- Inside the upright oil gauge of a transformer, a float carries a coloured marker on a thin rod. This part guides the rod and stops the float at both ends of its travel.
- Its seat is a 32 mm bore that ends upward in a ledge, where the tube narrows to 30 mm. A circlip holds the part from below, its upper face 2 mm under the ledge.
- The rod is 3 mm thick, on the tube's axis, and slides 40 mm.
- At the top of the travel the float's neck, 8 mm across, meets the part from below. At the bottom the marker's flat base, 25 mm across, lands on it. Two 5 mm drain holes go through that base, 7.5 mm from the axis.
- Oil must pass freely, as the column is topped up from above and also leads to the relief valve.
- Forces stay under 1 N. The oil reaches 100 °C.
- Yearly need: 600.

A flat disc does this job, laser-cut from 2 mm stainless sheet, which fills the space between ledge and circlip. Stainless needs no coating that would eat into the rod's play.

The disc is 31.7 mm across, so it drops into the 32 mm bore and still overlaps the ledge by about 0.85 mm all round. The middle hole is 3.3 mm, which leaves the rod 0.3 mm of play. Tumbling takes off the burr that would catch the rod.

Five 8.5 mm holes on a 19 mm circle let the oil through: 5 x 56.7 = 284 mm². They begin 5.25 mm from the axis, so the float's neck, 4 mm in radius, lands on solid metal and leaves them open. They end 13.75 mm out, inside the 15 mm radius where the ledge begins, so the ledge covers none of them. The webs between them are 2.7 mm wide and carry the marker when the oil is low. The marker then covers the holes out to 12.5 mm from the axis, except under its two drain holes. About 5 x 6.1 = 30 mm² stays open round its edge and, however the marker is turned, about 25 mm² through its drain holes. That is 55 mm² in all, a fifth of the full passage, so a low column must be topped up slowly until the float lifts the marker off the disc.

CAD program (OpenSCAD, mm):

```openscad
// Float guide.

$fn = 96;

GUIDE_SEAT_D = 32;
GUIDE_T = 2;
GUIDE_PLAY = 0.3;
GUIDE_WAYS = 5;
GUIDE_WAY_D = 8.5;
GUIDE_WAY_R = 9.5;
FLOAT_ROD_D = 3;
eps = 0.01;

module ring(outer, bore, height) {
    difference() {
        cylinder(d = outer, h = height);
        translate([0, 0, -eps])
            cylinder(d = bore, h = height + 2 * eps);
    }
}

difference() {
    ring(GUIDE_SEAT_D - GUIDE_PLAY, FLOAT_ROD_D + GUIDE_PLAY, GUIDE_T);
    for (i = [0 : GUIDE_WAYS - 1])
        rotate([0, 0, i * 360 / GUIDE_WAYS])
            translate([GUIDE_WAY_R, 0, -eps])
                cylinder(d = GUIDE_WAY_D, h = GUIDE_T + 2 * eps);
}
```
